- Upper half of a small floating data recorder, thrown out of a re-entry capsule before it lands in the sea. One a year.
- Datum: the flat joint with the lower half; up is the way it flies out and the way it floats.
- Inside: a plastic ring, 69.8 mm across, stands 9 mm above the joint with the circuit board in it. An aerial on the board's axis reaches 52 mm up and needs a 9 mm bore.
- Launcher: a cup of 92 mm bore, whose mouth lies 6 mm above the joint and has a 1 mm chamfer. Friction there must hold the recorder against 40 N until a spring pushes it out, with 490 N at the start.
- The way out is a round port of 130 mm in a panel, and behind it a window 118 mm high in the shell. The recorder passes both at 22° to square, tilted in the window's height.
- It must float for weeks with the aerial upright, and let radio through.

It has to float, pass radio and grip the cup, and rigid foam does all three. One piece a year doesn't pay for a mould, so it is turned in two chuckings and sprayed with a urethane skin. The glued faces stay bare.

The first 6 mm above the joint is a straight band of 92.6 mm diameter. That is the part inside the cup's mouth, with 0.3 mm of press a side, plus the skin. The grip should exceed the 40 N asked, and is to be measured. It must not hold the recorder against the spring either: over 200 N, less than half of the spring's 490 N, the band is sanded down and skinned again.

Above the band the nose tapers to 28 mm across at 68 mm, and it ends at 72 mm. The taper leaves less weight high up. On the way out the band clears the window's nearest edge by 5 mm.

The room for the ring is 70 mm across and 9 mm deep, and the aerial's bore goes on to 56 mm. The foam is thinnest at the room's upper corner, 8.6 mm, and 16 mm stands over the aerial.

The part in CadQuery (millimetres):

```python
"""Recorder nose."""

import cadquery as cq

RECORDER_D = 92.6
RECORDER_NOSE = 72
RECORDER_ROOM = (70, 5)
NOSE_ROOM = 9
AERIAL_ROOM = (9, 56)

RECORDER_NOSE_SECTION = [(0, AERIAL_ROOM[1]), (AERIAL_ROOM[0] / 2, AERIAL_ROOM[1]), (AERIAL_ROOM[0] / 2, NOSE_ROOM), (RECORDER_ROOM[0] / 2, NOSE_ROOM), (RECORDER_ROOM[0] / 2, 0),
                         (RECORDER_D / 2, 0), (RECORDER_D / 2, 6), (14, RECORDER_NOSE - 4), (8, RECORDER_NOSE), (0, RECORDER_NOSE)]

result = (
    cq.Workplane("XZ")
    .polyline(RECORDER_NOSE_SECTION)
    .close()
    .revolve(360, (0, 0, 0), (0, 1, 0))
)
```
